- Job: carries a pole-mounted 15 kV fuse unit from the middle of its porcelain insulator.
- Datum: the insulator's axis, at mid-length.
- Above: a blind round cavity of 28 mm diameter in the insulator's underside, at right angles to its axis. The floor is 14 mm above the axis and the mouth 34.5 mm below it. Cement fills the space around the part.
- Below: a crossarm bracket whose face stands at 64° to the insulator's axis. Its one bolt, M12 or 1/2 in, sits either 75 mm below the axis and 10 mm toward the lower end, or 101 mm below and 23 mm toward it.
- Worst load: 500 N toward the lower end, parallel to the axis and 138 mm above it.
- Outdoors for decades, without paint.
- 30,000 a year.

The load has a long lever, and the outer bolt position is the worst: the inner hole then stands free in bending. The tail is 26 × 10 mm, and beside a 13.5 mm hole about 160 mm³ of section modulus is left. 500 N × 213 mm on that is 660 MPa. Carbon steel would yield, so I forge the part in 42CrMo4 and temper it to 32 HRC, good for about 850 MPa. Tempering at 600 °C means that hot-dip galvanising doesn't soften it.

The upper part is a 16 mm rod, which leaves 6 mm of cement all round and 4 mm at the floor. Three pairs of notches, 1.5 mm deep, key it against pulling out. The rod bends 26° below the insulator and blends into the flat tail. An 18 mm slot serves the outer bolt position. Hole and slot widen toward both faces, so the forging punches release.

The part in build123d (millimetres):

```python
"""Centre insert."""

from build123d import *

WAIST_CAVITY_Z = 14
CEMENT_BED = 4
ROD_D = 16
FLAT_T = 8
NOTCH_DEPTH, NOTCH_R, NOTCH_PITCH = 1.5, 8, 11
TAIL_Z, TAIL_ANGLE, TAIL_L, TAIL_W, TAIL_T, TAIL_BEND_R, TAIL_EDGE_R, TAIL_END_R, TAIL_BLEND = -54, 26, 70, 26, 10, 12, 3.2, 3, (3.5, 11.5)
MOUNT_HOLE, MOUNT_HOLE_AT, MOUNT_SLOT_AT, MOUNT_SLOT_L = 13.5, 23, 52, 18  # ISO 273 for M12; it also takes the 1/2 in bolt of an IEEE C37.42 crossarm bracket
ALONG = Rot(0, 90, 0)


def notches(count):
    """Corrugations on both sides of a rod that runs from the origin along x."""
    with BuildSketch() as cuts:
        with Locations([(NOTCH_PITCH * (k + 0.8), side * (ROD_D / 2 + NOTCH_R - NOTCH_DEPTH)) for k in range(count) for side in (-1, 1)]):
            Circle(NOTCH_R)
    return cuts.sketch


TAIL = Pos(0, 0, TAIL_Z) * Rot(0, 90 + TAIL_ANGLE, 0)  # x runs along the centre insert's tail

top, neck, shoulder = WAIST_CAVITY_Z - CEMENT_BED, *(Plane(TAIL * Pos(x, 0) * ALONG) for x in TAIL_BLEND)
with BuildPart() as insert:
    with BuildSketch(shoulder) as flat:
        RectangleRounded(TAIL_T, TAIL_W, TAIL_EDGE_R)
    with BuildSketch(neck) as rod:
        Circle(ROD_D / 2)
    loft()
    with BuildLine():
        FilletPolyline(neck.origin, TAIL.position, (0, 0, top), radius=TAIL_BEND_R)
    sweep(rod.sketch)
    extrude(flat.sketch, TAIL_L - TAIL_BLEND[1])
    fillet(insert.faces().sort_by(Axis.Z)[0].edges(), TAIL_END_R)
    with BuildSketch(Plane.XZ):
        with Locations(Location((0, top), -90)):
            add(notches(3))
    extrude(amount=ROD_D, both=True, mode=Mode.SUBTRACT)
    with BuildSketch(Plane(TAIL)):
        with Locations((MOUNT_HOLE_AT, 0)):
            Circle(MOUNT_HOLE / 2)
        with Locations((MOUNT_SLOT_AT, 0)):
            SlotOverall(MOUNT_SLOT_L, MOUNT_HOLE)
    extrude(amount=FLAT_T, both=True, taper=-7, mode=Mode.SUBTRACT)

result = insert.part
```
